A pool robot's lid is held on its tray by four hand-opened latches. Each is hinged on the tray and hooks over a ledge of the lid. Datum: the hinge pin's axis, x outward, y up.
- Pin: 4 mm, between lugs 27.3 mm apart at their closest.
- Ledge: flat at y = 22.3, from x = -3.8 to its edge at x = 1.7. A ridge on it, 0.6 mm high, peaks at x = 0.7 to 1.0.
- Below the ledge, the closed rim's face stands at x = 1.7 from y = 15 upward.
- Nothing may reach beyond x = 5.
- Load: 20 N upward from the ledge when the full robot is lifted.
- It snaps shut over the ridge, opens by thumb and swings down clear of the lid.
- Chlorinated water, sun and sand.
- 200,000 a year.

The latch has to be its own spring, so I choose acetal, which flexes repeatedly and turns on a wet pin. Sun makes plain acetal chalk and crack, and chlorine attacks it slowly, so the grade must be a UV-stabilised copolymer, and its life in pool water is to be tested. It is injection moulded on its side: hook and bore then lie along the pull and need no slide.

The back is a strap 1.7 mm thick at mid-width, 1.46 mm at its drafted edges, and 27 mm wide, running at x = 2.8 to 4.5, which clears the rim by 1.1 mm. Its bending lets the hook rise over the 0.6 mm ridge, at an estimated 20 N, to be tested. Behind the hook's landing a relief leaves 0.15 mm over the ridge.

The hook lands about 2.1 mm inside the pin's axis, so lifting tends to open it: 20 × 2.1 / 22.3 = 1.9 N at the hook, well under the snap force. The same load bends the strap with 20 × 5.75 = 115 N mm, or 11 MPa. Every snap and lift pulls open the strap's inner corners at the hook and the knuckle. Sharp ones would raise the stress there about threefold, and acetal cracks from such notches. Both corners therefore have a 0.8 mm radius, nearly half the strap's thickness, which holds the rise to about 1.5 times and stiffens the strap by only about 5%. At the hook the radius stays 0.8 mm clear of the ledge's edge. The bore is 4.2 mm at mid-width, loose enough for grit.

The model, in CadQuery:

```python
"""Latch."""

import math
import cadquery as cq

LATCH_PIN_D = 4
LATCH_Z = 42.5
LATCH_HALF = 13.5
KNUCKLE_R = 4.5
LATCH_TOP = 68
LATCH_BACK = 1.7
CATCH_Z = 64.8
RIDGE = 0.6


def make_latch():
    """Drawn on its side: the pin is the z axis, x points out of the robot and y up. Its back bends to lift the hook over the lid's ridge, at about 20 N."""
    catch, top, back = CATCH_Z - LATCH_Z, LATCH_TOP - LATCH_Z, KNUCKLE_R - LATCH_BACK
    taper = 0.5
    knuckle_r = KNUCKLE_R - 0.05
    under = catch + RIDGE + 0.15

    # the back's inner corners, which every snap pulls open
    r = 0.8
    corner_x = back - r
    corner_y = math.sqrt((knuckle_r + r) ** 2 - corner_x**2)
    k = knuckle_r / (knuckle_r + r)

    knuckle = cq.Workplane("XY").circle(knuckle_r).extrude(LATCH_HALF, taper=taper)
    arm = (
        cq.Workplane("XY")
        .moveTo(KNUCKLE_R, 0)
        .lineTo(KNUCKLE_R, top - 3)
        .tangentArcPoint((KNUCKLE_R - 3, top), relative=False)
        .lineTo(-1, top)
        .lineTo(-1, under)
        .lineTo(back - r, under)
        .tangentArcPoint((back, under - r), relative=False)
        .lineTo(back, corner_y)
        .tangentArcPoint((corner_x * k, corner_y * k), relative=False)
        .tangentArcPoint((0, knuckle_r), relative=False)
        .lineTo(0, 0)
        .close()
        .extrude(LATCH_HALF, taper=taper)
    )
    # the hook's sloping underside runs on into the arm
    slope = (under - catch) / 1.8
    hook = (
        cq.Workplane("XY")
        .polyline([
            (1.4, top),
            (-3.3, top),
            (-3.8, top - 0.8),
            (-3.8, catch + 0.8),
            (-2.6, catch),
            (-1.6, catch),
            (1.4, catch + 3 * slope),
        ])
        .close()
        .extrude(LATCH_HALF, taper=taper)
    )
    pin = cq.Workplane("XY").circle(LATCH_PIN_D / 2 + 0.1).extrude(LATCH_HALF, taper=-taper)

    half = knuckle.union(arm).union(hook).cut(pin)
    return half.union(half.mirror("XY"))


result = make_latch()
```
